- Insulating body of one phase of an indoor 12 kV breaker (tests: 42 kV, 75 kV impulse). 3,000 a year.
- Datum: foot centre on the earthed deck; y toward the drive box, z up.
- Fixings: M10 at (±52, −60) and (±52, 62) in the deck; one M10 through a wall at y 148, z 310.
- Terminals: 76 mm across, at z 167 and 442, with joint faces at y −104. Busbars may pull each backward with 500 N.
- Inside: a replaceable interrupter, 88 mm across. One bracket, 56 mm high, stands on seats at z 420; another hangs below z 205. Each has M8 screws at (±48, ±28). Closed contacts push the upper one up with 2,200 N.
- Cooling air must rise past the interrupter and leave under a cap, held by two side tabs with 8 × 5 mm eyes.
- The next pole stands 210 mm away.

The interrupter must come out and air must pass it, so the body is an open tube. Epoxy is gelled under pressure round thirteen threaded inserts: five M10 and eight M8.

The tube is 151 mm outside and 498 mm high, 22 mm above the upper bracket. Its bore is cored from both ends and narrows from 137 mm at the foot and 136 mm at the top to 132 mm between, so its wall lets both cores draw.

Four ribs in the bore carry both brackets. They stay 45.6 mm from the axis and clear the interrupter by 1.6 mm. Each upper insert holds 2,200 / 4 = 550 N. Straight ribs would grip each core over 107.5 mm. These taper by 0.5° a side from mid-height to both ends, which takes 0.9 mm off each side at the seats and leaves 2.6 mm of resin round the inserts there.

A lug reaches the wall, because the busbars would otherwise bend the foot. Its insert takes 500 × (167 + 442) / 310 = 980 N, which needs a pull test.

Five sheds, 15 mm apart, lengthen the surface path from the lower terminal to the deck. They project 23.5 mm on the terminal side and fade out at the flanks.

CAD program (FreeCAD, mm):

```python
"""Pole tube."""

from math import acos, atan2, cos, degrees, radians, sin, tan
import FreeCAD as App
import Part
from FreeCAD import Vector

X, Y, Z = Vector(1, 0, 0), Vector(0, 1, 0), Vector(0, 0, 1)
ORIGIN = Vector(0, 0, 0)
XZ = App.Placement(ORIGIN, App.Rotation(X, 90)).toMatrix()
YZ = App.Placement(ORIGIN, App.Rotation(Vector(1, 1, 1), 120)).toMatrix()


def polar(r, angle, centre=ORIGIN):
    return centre + Vector(r * cos(radians(angle)), r * sin(radians(angle)), 0)


def heading(p, q):
    return degrees(atan2(q.y - p.y, q.x - p.x))


WALL = 148
TUBE_R, BORE_R, TUBE_H = 75.5, 67, 498
PAD_H, FOOT_H, FOOT_BEADS = 5, 37, 4
FLASH, GATE_D, GATE_Z = 0.3, 16, 26
FOOT_FRONT, FOOT_REAR = (72.5, -82, 12), (73, 82, 12)  # the foot's corners and their radii
SHEDS = [51 + 15 * k for k in range(5)]
SHED_R, SHED_SHIFT, SWELL_TOP = 69, 30, 180
TERMINALS = (167, 167 + 275)
FLAT_Y, FLAT_HALF, FLAT_TOP, TERMINAL_Y = 77, 43, 487, 104
TERMINAL_D = 76
TERMINAL_L = 50
LUG_Z, SPINE_Y, SPINE_TOP = 310, 78, 493
FOOT_SCREWS = [(x, y) for x in (-52, 52) for y in (-60, 62)]
COLUMNS = [(x, y) for x in (-48, 48) for y in (-28, 28)]  # ribs in the bore that carry both brackets
COLUMN_Z = (205, 420)
COLUMN_DRAFT = 0.5  # degrees a side, from mid-height to both ends
CAP_SKIRT = 8
CAP_PIP = 13
CAP_EYE = (8, 5)
CAP_BARB = 1.1
PLAY = 0.2


def web(p, r, q, s):
    """A rib's section: a round of radius r at p, its tangents to one of s at q, and a square end that the wall hides."""
    way, spread = heading(p, q), degrees(acos((r - s) / (q - p).Length))
    edges = [
        Part.Arc(polar(r, way + spread, p), polar(r, way + 180, p), polar(r, way - spread, p)).toShape(),
        Part.LineSegment(polar(r, way - spread, p), polar(s, way - spread, q)).toShape(),
        Part.LineSegment(polar(s, way - spread, q), polar(s, way + spread, q)).toShape(),
        Part.LineSegment(polar(s, way + spread, q), polar(r, way + spread, p)).toShape(),
    ]
    return Part.Face(Part.Wire(edges))


def rounded(*corners):
    """The edges of a closed outline through corners (x, y) or (x, y, radius); the last one closes it."""
    points = [Vector(c[0], c[1], 0) for c in corners]
    bends = []
    for k, corner in enumerate(corners):
        p = points[k]
        radius = corner[2] if len(corner) == 3 else 0
        if radius:
            back = (points[k - 1] - p).normalize()
            on = (points[(k + 1) % len(points)] - p).normalize()
            half = back.getAngle(on) / 2
            reach = radius / tan(half)
            middle = p + (back + on).normalize() * (radius / sin(half) - radius)
            bends.append((p + back * reach, middle, p + on * reach))
        else:
            bends.append((p, None, p))
    edges = []
    for (start, middle, end), following in zip(bends, bends[1:] + bends[:1]):
        if middle is not None:
            edges.append(Part.Arc(start, middle, end).toShape())
        edges.append(Part.LineSegment(end, following[0]).toShape())
    return edges


def shape(*corners):
    """A closed outline through corners (x, y) or (x, y, radius)."""
    return Part.Face(Part.Wire(rounded(*corners)))


def lathe(*corners):
    """Revolves the half section (r, z) about z."""
    return shape(*corners).transformed(XZ).revolve(ORIGIN, Z, 360)


def facing(point, way):
    """A place whose z points the given way."""
    return App.Placement(point, App.Rotation(Z, way))


def block(x0, x1, y0, y1, z0, z1, radius=0):
    outline = shape((x0, y0, radius), (x1, y0, radius), (x1, y1, radius), (x0, y1, radius))
    return outline.translated(Vector(0, 0, z0)).extrude(Vector(0, 0, z1 - z0))


def blend(body, feature, radius, above=0):
    """Adds the feature to the body, and rounds its root where that lies above this height."""
    whole = body.fuse(feature).removeSplitter()
    old_edges = Part.makeCompound(body.Edges + feature.Edges)
    near = feature.BoundBox
    near.enlarge(0.1)
    root = []
    for edge in whole.Edges:
        first, last = edge.ParameterRange
        point = edge.valueAt(first + 0.4 * (last - first))  # off the middle, where a seam may cross
        if edge.CenterOfMass.z > above and near.isInside(point):
            if old_edges.distToShape(Part.Vertex(point))[0] > 0.01:
                root.append(edge)
    return whole.makeFillet(radius, root)


SMALL_INSERT, LARGE_INSERT = (8, 13, 25), (10, 16, 28)  # thread, outside, length


def insert_outside(d, outside, length):
    r = outside / 2
    # the waist keys it into the resin
    return lathe((0, 0), (r, 0), (r, 8), (r - 0.8, 9), (r - 0.8, 12), (r, 13), (r, length, 3), (0, length))


SMALL_INSERTS = [facing(Vector(x, y, z), way) for z, way in zip(COLUMN_Z, (Z, -Z)) for x, y in COLUMNS]
LARGE_INSERTS = [*[facing(Vector(x, y, 0), Z) for x, y in FOOT_SCREWS], facing(Vector(0, WALL, LUG_Z), -Y)]


def both_sides(*corners):
    """An outline that is symmetric about x = 0, from its right half."""
    return shape(*corners, *[(-c[0], *c[1:]) for c in corners[::-1]])


def foot_groove():
    """Runs round the front of the foot between two beads, and out toward the mould's parting."""
    start = Vector(-TUBE_R - 4, 0, 0)
    path = Part.Wire(rounded((start.x, start.y), (-FOOT_FRONT[0], *FOOT_FRONT[1:]), FOOT_FRONT, (TUBE_R + 4, 0))[:-1])
    along = (Vector(-FOOT_FRONT[0], FOOT_FRONT[1], 0) - start).normalize()
    across_path = App.Placement(start, App.Rotation(Z, along.cross(Z), along, "ZXY"))
    section = shape((0, -2.8, 1.2), (2, -0.3, 3), (3.6, 0.05), (3.6, 1), (-3.6, 1), (-3.6, 0.05), (-2, -0.3, 3))
    return path.makePipeShell([section.transformed(across_path.toMatrix()).OuterWire], True, False)


def pole_shed():
    section = shape((0, -5.5), (SHED_R - 26, -5.5), (SHED_R, -2, 2), (SHED_R, 2, 2), (SHED_R - 26, 5.5), (0, 5.5))
    return section.transformed(YZ).revolve(ORIGIN, Z, 360)


def pole_swell():
    """The thicker wall round the lower terminal."""
    z = SHEDS[-1]
    outline = Part.Wire([
        Part.Arc(Vector(38, -76, z), Vector(60, -50, z), Vector(70, -25, z)).toShape(),
        Part.LineSegment(Vector(70, -25, z), Vector(-70, -25, z)).toShape(),
        Part.Arc(Vector(-70, -25, z), Vector(-60, -50, z), Vector(-38, -76, z)).toShape(),
        Part.LineSegment(Vector(-38, -76, z), Vector(38, -76, z)).toShape(),
    ])
    swell = Part.Face(outline).extrude(Vector(0, 0, SWELL_TOP - z))
    swell = swell.makeFillet(9, [e for e in swell.Edges if e.CenterOfMass.y < -75 and abs(e.CenterOfMass.x) > 37])
    return swell.makeFillet(6, [e for e in swell.Edges if e.CenterOfMass.z > SWELL_TOP - 0.01])


def pole_flat():
    depth = 24
    sections = []
    for y, grown in ((-FLAT_Y, 0), (-FLAT_Y + depth, depth * tan(radians(2)))):
        outline = both_sides((FLAT_HALF + grown, SHEDS[-2]), (FLAT_HALF + grown, FLAT_TOP + grown, 8 + grown))
        sections.append(outline.transformed(XZ).translated(Vector(0, y, 0)).OuterWire)
    flat = Part.makeLoft(sections, True, True)
    flat = flat.makeFillet(2.5, [e for e in flat.Edges if e.CenterOfMass.y < -FLAT_Y + 0.01 and e.CenterOfMass.z > SHEDS[-1]])
    return flat.common(Part.makeBox(120, 60, TUBE_H, Vector(-60, -100, SHEDS[-1])))


def pole_boss():
    high = TERMINAL_Y - FLAT_Y - 1
    return lathe((0, -24), (44, -24), (44, 1, 1.2), (41.5, 1, 1.2), (40.8, high, 1), (0, high))


def cap_pip():
    """A barb on the tube's side: a ramp for the cap's tab, and a square ledge under it."""
    half, tip = (CAP_EYE[1] - PLAY) / 2, TUBE_R + CAP_BARB
    wide = CAP_EYE[0] / 2 - 1
    section = shape((TUBE_R - 1, -half), (tip, -half), (tip, 1 - half), (TUBE_R - 0.2, half), (TUBE_R - 1, half))
    return section.transformed(XZ).translated(Vector(0, -wide, 0)).extrude(Vector(0, 2 * wide, 0))


def pole_spine():
    """The flat toward the box, and the lug that is screwed to the back wall."""
    side = shape((60, PAD_H + 1), (SPINE_Y, PAD_H + 1), (SPINE_Y, LUG_Z - 16, 8), (WALL, LUG_Z - 16, 4), (WALL, LUG_Z + 14, 4), (SPINE_Y, LUG_Z + 55, 40),
                 (SPINE_Y, SPINE_TOP, 3), (60, SPINE_TOP))
    spine = side.transformed(YZ).translated(Vector(-25, 0, 0)).extrude(Vector(50, 0, 0))
    spine = spine.common(both_sides((21.5, 59), (17, WALL + 1)).extrude(Vector(0, 0, TUBE_H))).removeSplitter()
    flanks = [e for e in spine.Edges if abs(e.CenterOfMass.x) > 1]
    return spine.makeFillet(2, [e for e in flanks if e.CenterOfMass.y > 61 and e.CenterOfMass.z > FOOT_H])


CAP_TAB = CAP_SKIRT + 12

waist = sum(COLUMN_Z) / 2

# the tube flares into its foot, which is plain toward the box, beaded toward the terminals, and stands on four pads
section = shape((0, PAD_H), (120, PAD_H), (120, FOOT_H), (TUBE_R, FOOT_H, 5), (TUBE_R, TUBE_H), (0, TUBE_H))
tube = section.transformed(YZ).revolve(ORIGIN, Z, 360)
tube = tube.common(both_sides(FOOT_FRONT, (TUBE_R + 0.8, 0, 80), FOOT_REAR).extrude(Vector(0, 0, TUBE_H))).removeSplitter()
walls = [face for face in tube.Faces if PAD_H + 1 < face.CenterOfMass.z < FOOT_H - 1]
tube = tube.makeFillet(3.5, [edge for wall in walls for edge in wall.Edges if edge.CenterOfMass.z > FOOT_H - 1])
tube = tube.makeFillet(3, [edge for edge in tube.Edges if edge.CenterOfMass.z < PAD_H + 0.01])
groove = foot_groove()
for k in range(1, FOOT_BEADS):
    tube = tube.cut(groove.translated(Vector(0, 0, PAD_H + k * (FOOT_H - PAD_H) / FOOT_BEADS)))
pads = []
for side in (-1, 1):
    pads.append(block(side * 39, side * 69, -78.5, -46, 0, PAD_H + 1, 9))
    pads.append(block(side * 39, side * 69, 45, 75, 0, PAD_H + 1, 9))
tube = tube.fuse(pads).removeSplitter()
for z in SHEDS[:-1]:
    tube = blend(tube, pole_shed().translated(Vector(0, -SHED_SHIFT, z)), 2.5)
tube = blend(tube, pole_swell(), 5, SHEDS[-1] + 1)
tube = blend(tube, pole_flat(), 2.5, SHEDS[-1] + 1)
tube = blend(tube, pole_shed().translated(Vector(0, -SHED_SHIFT, SHEDS[-1])), 2)
tube = blend(tube, pole_spine(), 2, FOOT_H - 1)
for z in TERMINALS:
    # the boss points to -y, with its seam at the bottom
    place = App.Placement(Vector(0, -FLAT_Y, z), App.Rotation(X, 90) * App.Rotation(Z, -90))
    tube = tube.fuse(pole_boss().transformed(place.toMatrix())).removeSplitter()
pip = cap_pip().translated(Vector(0, 0, TUBE_H - CAP_PIP))
tube = tube.fuse([pip, pip.rotated(ORIGIN, Z, 180)]).removeSplitter()
# the mould's parting leaves a seam up both sides, and its gate a round scar on the foot
seam = both_sides((TUBE_R + 0.8 + FLASH, PAD_H + 3), (TUBE_R + 0.8 + FLASH, FOOT_H - 3), (TUBE_R + FLASH, FOOT_H + 3), (TUBE_R + FLASH, TUBE_H - CAP_TAB - 1))
seam = seam.transformed(XZ).translated(Vector(0, -FLASH, 0)).extrude(Vector(0, 2 * FLASH, 0))
tube = tube.fuse(seam).removeSplitter()
gate = Part.makeCylinder(GATE_D / 2, TUBE_R + 1 + FLASH - BORE_R, Vector(-BORE_R, 0, GATE_Z), -X)
tube = tube.fuse(gate).removeSplitter()
# the bore, cored from both ends
tube = tube.cut(lathe((0, 0), (BORE_R + 1.5, 0), (BORE_R + 1, 2 * PAD_H), (BORE_R - 1, waist), (BORE_R + 1, TUBE_H), (0, TUBE_H)))
# its ribs are thickest where the cores meet, so that both cores draw
columns = []
for x, y in COLUMNS:
    sections = []
    for z in (COLUMN_Z[0], waist, COLUMN_Z[1]):
        less = abs(z - waist) * tan(radians(COLUMN_DRAFT))
        outline = web(Vector(x, y, 0), 10 - less, Vector(x, y, 0) * 1.3, 14 - less)
        sections.append(outline.translated(Vector(0, 0, z)).OuterWire)
    columns.append(Part.makeLoft(sections, True, True))
tube = tube.fuse(columns).removeSplitter()
for z in TERMINALS:
    tube = tube.cut(Part.makeCylinder((TERMINAL_D + 1) / 2, TERMINAL_L + 2, Vector(0, -TERMINAL_Y, z), Y))
tube = tube.cut([insert_outside(*SMALL_INSERT).transformed(place.toMatrix()) for place in SMALL_INSERTS])
tube = tube.cut([insert_outside(*LARGE_INSERT).transformed(place.toMatrix()) for place in LARGE_INSERTS])

result = tube.removeSplitter()
Part.show(result)
```
